The electronics of a small tracked carrier sit in an open-topped welded steel hull. The mouth needs a flat seat for a screwed, sealed lid.

- Datum: x along the hull from the robot's middle, y from its centre line.
- Side walls: 2.5 mm thick, inner faces at y = ±187.5. The mouth ends at x = -260.7 and 456.5.
- Each wall's top edge has notches 24.4 wide and 4 deep, centred at x = -242, -17, 208 and 433.
- Eight M4 lid screws at those x positions, y = ±177.
- A 20 mm wide sealing strip lies on the seat, along the walls.
- Two lid bars, 320 mm long across the hull, hang into the mouth. Motors and a 180 x 250 mm battery pass through it.
- Load: 740 N down at each of the four middle screws.
- Outdoor use; hands reach past the edges.
- 200 a year.

The seat must be flat, weldable to the walls and threaded for the lid. A frame laser cut in one piece from 4 mm mild steel does this without joints under the seal.

It is 24 mm wide, 4 mm more than the strip, and leaves a mouth of 669 x 327 mm. The 320 mm bars clear it by 3.5 mm at each end.

Eight tabs, 24 mm wide, rest in the wall notches and end flush with the outer faces, so the load does not hang on the weld alone. A screw stands 10.5 mm from the wall: 740 N x 10.5 mm on a 24 x 4 mm tab gives 121 MPa, which mild steel bears.

The M4 threads have the full 4 mm of plate. They are tapped after welding, when the frame has stopped moving. The cut edges are broken by 0.3 mm for hands and paint.

CAD program (CadQuery, mm):

```python
"""Hull rim."""

from math import atan2, degrees, radians, sin
import cadquery as cq


def heading(a, b):
    return degrees(atan2(b[1] - a[1], b[0] - a[0]))


SHEET = 2.5
HULL_Y, HEIGHT, BELLY = 190, 350, 120
WALL_Y = HULL_Y - SHEET
LID_T = 4
LID_GAP = 2.8
RIM_TOP = HEIGHT - LID_T - LID_GAP
LID_X = (-262, 459)
NOSE = (-366, 280)
HULL_LINE = [(LID_X[0], RIM_TOP), NOSE, (-322, BELLY), (360, BELLY), (LID_X[1], 278), (LID_X[1], RIM_TOP)]
PANEL_SLOPE = heading(NOSE, HULL_LINE[0])
RIM_T, RIM_W, RIM_TAB = 4, 24, 24  # tabs at the lid's screws rest in the side walls, welded and ground flush
RIM_X = (LID_X[0] + SHEET * sin(radians(PANEL_SLOPE)), LID_X[1] - SHEET)
LID_SCREW_X, LID_SCREW_Y = [-242 + 225 * k for k in range(4)], 177
LID_SCREWS = [(x, s * LID_SCREW_Y) for x in LID_SCREW_X for s in (-1, 1)]


def rim_outline(width):
    """The frame round the hull's mouth."""
    length = RIM_X[1] - RIM_X[0]
    middle = cq.Workplane("XY").center(sum(RIM_X) / 2, 0)
    opening = (
        middle.rect(length - 2 * width, 2 * (WALL_Y - width))
        .extrude(RIM_T)
        .edges("|Z")
        .fillet(8)
    )
    return middle.rect(length, 2 * WALL_Y).extrude(RIM_T).cut(opening)


tabs = (
    cq.Workplane("XY")
    .pushPoints([(x, s * WALL_Y) for x in LID_SCREW_X for s in (-1, 1)])
    .rect(RIM_TAB, 2 * SHEET)
    .extrude(RIM_T)
)

rim = (
    rim_outline(RIM_W)
    .union(tabs)
    .faces(">Z")
    .workplane(origin=(0, 0, RIM_T))
    .pushPoints(LID_SCREWS)
    .hole(4)
)

result = rim
```
